A pneumatic ram swings at its foot on this pin, between two steel lugs of a robot's frame.

- Datum: the outer face of the left lug, on the pivot's axis.
- Each lug is 10 mm thick, with 26 mm between them. Their bores are reamed in line to 20 mm.
- The ram's bronze bush, 20 mm bore and 25 mm long, swings 24 degrees on the pin.
- The left lug has an M5 thread 16 mm from the axis, open to the outside.
- The ram pushes with up to 4.5 kN. When its rod is stopped, about 16 kN may act for a moment.
- The pin must not turn in the lugs or work out, and must come out to the left for service.

One is made a year.

At 16 kN the pin sees 8 kN in each shear plane, only 26 MPa, and about 120 MPa in bending. Strength is easy, so wear under the bush decides the material. The pin is turned from 42CrMo4, hardened to 45 HRC, ground and blackened.

The shank is ground to 19.95 mm, which runs freely in the bush and slides through both lugs by hand. It is 48 mm long, 2 mm more than the lugs and their gap, so the 1 mm lead-in chamfer lies outside the far lug.

A flat head, 42 mm across and 4 mm thick, bears on the left lug. One M5 screw through a 5.5 mm hole in it, 16 mm off the axis, keeps the pin in and stops it from turning.

The part in FreeCAD (millimetres):

```python
"""Pivot pin."""

import FreeCAD as App
import Part
from FreeCAD import Vector

CLEAR = {3: 3.4, 4: 4.5, 5: 5.5, 6: 6.6, 8: 9}  # ISO 273 medium
PIN_D = 20
RUN = 0.05  # running clearance, off the shaft
LUG_T = 10
LUG_GAP = 26
PIN_HEAD, PIN_SCREW_AT = (42, 4), 16  # one screw through its head keeps the pin in, and still in the lugs
PIN_L = LUG_GAP + 2 * LUG_T + 2

PIN_RUN_D, PIN_EDGE = PIN_D - RUN, 1

head = Part.makeCylinder(PIN_HEAD[0] / 2, PIN_HEAD[1], Vector(0, 0, -PIN_HEAD[1]))
shaft = Part.makeCylinder(PIN_RUN_D / 2, PIN_L - PIN_EDGE)
tip = Part.makeCone(PIN_RUN_D / 2, PIN_RUN_D / 2 - PIN_EDGE, PIN_EDGE, Vector(0, 0, PIN_L - PIN_EDGE))
pin = head.multiFuse([shaft, tip]).removeSplitter()

screw_hole = Part.makeCylinder(CLEAR[5] / 2, PIN_HEAD[1], Vector(-PIN_SCREW_AT, 0, -PIN_HEAD[1]))
pin = pin.cut(screw_hole)

result = pin
Part.show(result)
```
